The free-running rear wheels of a small solar car need a soft tyre that a child can push on by hand and that stays on without glue. The rolling diameter is 28 mm, which sets the car's stance. The hard plastic rim has a seat of 24.2 mm across and 7.5 mm long, between a flange of 25.6 mm on the inner side and a flat face on the outer side that runs inward to 18.2 mm. Each wheel carries about 0.1 N on smooth ground. With only 0.12 W to drive the whole car, it must roll easily. It may lie in the sun at 60 °C. Two go on each car, so 200,000 a year.

TPE is soft enough to stretch over the rim and goes through an ordinary injection press, without the curing time of rubber. The bore averages 23.8 mm, 0.4 mm under the seat. That is a stretch of 1.7%, easy by hand and enough to grip at such a small load. The flange stops the tyre on the inside, and a lip 1 mm thick closes over the outer face, down to 20.8 mm across.

The tread is crowned: it falls 1.1 mm from the middle to each shoulder, so a lightly loaded wheel touches the ground on a narrow line and drags little in turns. Gate marks on that line would make the wheel bump. I therefore sink the three gates in dimples that reach 0.5 mm below the rolling radius, and set them 1.5 mm outboard, where their edges stay clear of the line.

The part in CadQuery (millimetres):

```python
"""Rear tyre."""

import cadquery as cq

REAR_TYRE_R = 14
REAR_WHEEL = dict(tyre=REAR_TYRE_R, seat=12.1, lip=10.4, width=8.5)
TYRE_LIP = 1
TYRE_CROWN = 1.1
TYRE_STRETCH = 0.2  # on the radius
DIMPLE_ANGLES, DIMPLE_OUT, DIMPLE_R, DIMPLE_DEPTH = (0, 90, 180), 1.5, 1.2, 0.5  # a tyre's gates lie sunk, outboard of the line on which it rolls


def tyre(tyre, seat, lip, width):
    """A crowned ring with a lip over the rim's face; axis along z, from its inner side."""
    bore, shoulder = seat - TYRE_STRETCH, tyre - TYRE_CROWN
    section = (
        cq.Sketch()
        .arc((shoulder, 0), (tyre, width / 2), (shoulder, width))
        .segment((lip, width))
        .segment((lip, width - TYRE_LIP))
        .segment((bore - 0.07, width - TYRE_LIP))
        .segment((bore + 0.07, 0))
        .close()
        .assemble()
    )
    for corner, radius in (((shoulder, width), 0.9), ((lip, width), 0.4), ((shoulder, 0), 0.3)):
        section = section.reset().vertices(cq.selectors.NearestToPointSelector((*corner, 0))).fillet(radius)
    ring = cq.Workplane("XZ").placeSketch(section.reset()).revolve(360, (0, 0, 0), (0, 1, 0))

    dimple = cq.Workplane(
        obj=cq.Solid.makeCone(
            DIMPLE_R - DIMPLE_DEPTH,
            DIMPLE_R,
            DIMPLE_DEPTH,
            pnt=cq.Vector(tyre - DIMPLE_DEPTH, 0, width / 2 + DIMPLE_OUT),
            dir=cq.Vector(1, 0, 0),
        )
    )
    for a in DIMPLE_ANGLES:
        ring = ring.cut(dimple.rotate((0, 0, 0), (0, 0, 1), a))
    return ring


result = tyre(**REAR_WHEEL)
```
